It pushes up the forks of a 2,000 kg pallet truck; weight brings them down again. Heights in mm from the piston's lower face, forks lowered.
- Cylinder: bore Ø56.
- Gland: its nose, 150 up, stops the piston after 120 of travel. It guides the rod at Ø35, and its wiper ends 191 up.
- Piston seal: 56 × 48 × 6. Guide strip: 9.7 wide, 1.5 thick.
- Top joint: a Ø20 pin 233 up, in a bush Ø23 × 25, between two lugs 27.5 apart.
- Thrust: 32 kN at most, never a pull.
- Dusty hall; the rod is bare when raised.
- Needed: 300 a year.

Rod and piston are turned in one from C45. There is then no joint between them to leak or work loose, and at this volume the extra chips are acceptable. The thrust is mild: 32 kN over a rod of 34.9 is 33 MPa.

The piston is 30 long, so it meets the gland after exactly 120. Its lands are 55.6 and stay off the bore; the guide strip runs there instead, in a groove above the seal's.

The eye is milled from the rod itself, as two flats 25 apart with a reamed 23 mm hole. Beside the hole stand 6 mm of metal at mid-width, but less than 1 at the flats. That is enough because the rod only pushes, and the solid shank under the bush takes the load. The flats begin at 206, 15 above the wiper, so in use its lip never crosses an edge. It does so once, at assembly: with the piston in one with the rod, gland and wiper can only go on over the eye, whose sharp edges can cut the lip. For this, a plastic filler is greased onto each flat, 5 thick at its middle and flush with the rod, and taken off afterwards. The rod is ground and hard chromed against dust and rust.

The part in build123d (millimetres):

```python
"""Piston rod."""

from build123d import *

SIDES = (-1, 1)
BUSH_D = 23
TONGUE = 25
RAM_HEAD = 590
BORE = 56
BARREL_Z = 342
RAM_D = 35
RAM_PLAY = 0.08
SPIGOT = 15
PISTON_LONG = 30
RAM_Z = BARREL_Z + SPIGOT
SEAL_AT, SEAL_WIDE, SEAL_ROOT, BAND_AT, BAND_WIDE, BAND_ROOT = 4, 6.2, 48, 15, 9.9, 53
LEAD_IN = 0.5
RIGHT = (1, 0, 0)
UP = (0, 0, 1)
ON_END = (Align.CENTER, Align.CENTER, Align.MIN)
CUT = Mode.SUBTRACT


def facing(at, way):
    """A place whose z points that way."""
    return Plane(at, z_dir=way).location


def block(x, y, z, mode=Mode.ADD, r=0):
    """A box between limits, with upright edges of radius r."""
    with BuildSketch(Plane.XY.offset(min(z))) as plan:
        with Locations((sum(x) / 2, sum(y) / 2)):
            size = abs(x[1] - x[0]), abs(y[1] - y[0])
            RectangleRounded(*size, r) if r else Rectangle(*size)
    extrude(plan.sketch, abs(z[1] - z[0]), dir=UP, mode=mode)


def boss(places, way, d, long, mode=Mode.ADD):
    with Locations(*[facing(at, way) for at in places]):
        Cylinder(d / 2, long, align=ON_END, mode=mode)


def hole(places, way, d, long):
    boss(places, way, d, long, CUT)


def bored(places, way, d, long):
    """A through hole that fits, with a lead-in at each end."""
    hole(places, way, d, long)
    with Locations(*[facing(Vector(at) + Vector(way) * long * (k < 0), Vector(way) * k) for at in places for k in SIDES]):
        Cone(d / 2 + LEAD_IN, d / 2, LEAD_IN, align=ON_END, mode=CUT)


def outline(points, plane=Plane.XY):
    """A sketch through corners (u, v) or (u, v, radius)."""
    with BuildSketch(plane) as sketch:
        Polygon(*[p[:2] for p in points], align=None)
        for u, v, *radius in points:
            if radius and radius[0]:
                fillet(sketch.vertices().sort_by_distance((u, v, 0))[0], radius[0])
    return sketch.sketch


def turn(points, mode=Mode.ADD):
    """Revolves corners (diameter, z) or (diameter, z, radius) about z."""
    revolve(outline([(p[0] / 2, *p[1:]) for p in points], Plane.XZ), Axis.Z, mode=mode)


def pin_holes(points, d, wide):
    bored([(-wide / 2, y, z) for y, z in points], RIGHT, d, wide)


RAM_EYE = RAM_HEAD - RAM_Z
RAM_LONG, RAM_FLAT = RAM_EYE + 19, RAM_EYE - 27

with BuildPart() as ram:
    land, rod = BORE - 0.4, RAM_D - RAM_PLAY
    grooves = [p for at, wide, root in ((SEAL_AT, SEAL_WIDE, SEAL_ROOT), (BAND_AT, BAND_WIDE, BAND_ROOT)) for p in ((land, at), (root, at), (root, at + wide), (land, at + wide))]
    turn([(0, 0), (land - 2, 0), (land, 1), *grooves, (land, PISTON_LONG), (rod, PISTON_LONG), (rod, RAM_LONG - 2), (rod - 4, RAM_LONG), (0, RAM_LONG)])
    for s in SIDES:
        block((s * TONGUE / 2, s * RAM_D), (-RAM_D, RAM_D), (RAM_FLAT, RAM_LONG), CUT)
    pin_holes([(0, RAM_EYE)], BUSH_D, TONGUE)

result = ram.part
```
